- Function: clamp the upturned flange of a fender flat against a robot's hull wall.
- Datum: the fender's top plane (height 0) and the middle of the flange.
- Flange: 150 mm long, 2 mm thick, flat from height 2 to 28. Its two screw holes are 6.6 mm, to let the fender be lined up.
- Screws: M5 button heads, 9.5 mm across, 55 mm to each side of the middle at height 19, into nuts in the wall.
- The lid's skirt hangs 15 mm off the wall in front of it, and the lid's underside is at height 41.
- A fender weighs about 1.0 kg on two flanges. Shaken at 3 g, it pulls with 29 N at 48 mm from the wall.
- It is visible from below the skirt, and gets rain and road dirt.
- 1,600 a year.

A 9.5 mm screw head on a 6.6 mm hole leaves only 1.5 mm of land, less once the fender has been shifted. The strip goes between head and flange and spreads the clamping over the whole flange.

It is flat 2 mm S235, laser cut, tumbled to break the edges and powder coated, since it is seen and gets wet. It needs no bend.

At 150 x 26 mm it covers the flange's flat part and stays off the bend below. The corners have a 1 mm radius. Its own holes are 5.5 mm, so the heads bear well, and they lie 110 mm apart and 4 mm above the strip's middle, to meet the nuts.

Wall to screw head, the stack is 2 + 2 + 2.75 = 6.75 mm, well inside the skirt's 15. The fender's 29 N x 48 mm, 1.4 N m over two strips, is a light load.

CAD program (CadQuery, mm):

```python
"""Strip. Clamps a fender's flange to the wall.
Origin: the middle of the face on the flange, 15 above the fender's top plane; y is up, +z points away from the wall.
FENDER_Z, STRIP_Z and STRIP_SCREW_Z are heights above the ground."""

import cadquery as cq

SHEET, SHEET_R = 2, 2
CLEAR = {3: 3.4, 4: 4.5, 5: 5.5, 6: 6.6, 8: 9}  # clearance holes
FENDER_Z = 324
STRIP_L = 150
STRIP_H = 26
STRIP_PITCH = 110
STRIP_Z = FENDER_Z + SHEET_R + STRIP_H / 2
STRIP_SCREW_Z = 343

strip = (
    cq.Workplane("XY")
    .box(STRIP_L, STRIP_H, SHEET, centered=(True, True, False))
    .edges("|Z")
    .fillet(1)
    .faces(">Z")
    .workplane(origin=(0, 0, 0))
    .center(0, STRIP_SCREW_Z - STRIP_Z)
    .rarray(STRIP_PITCH, 1, 2, 1)
    .hole(CLEAR[5])
)

result = strip
```
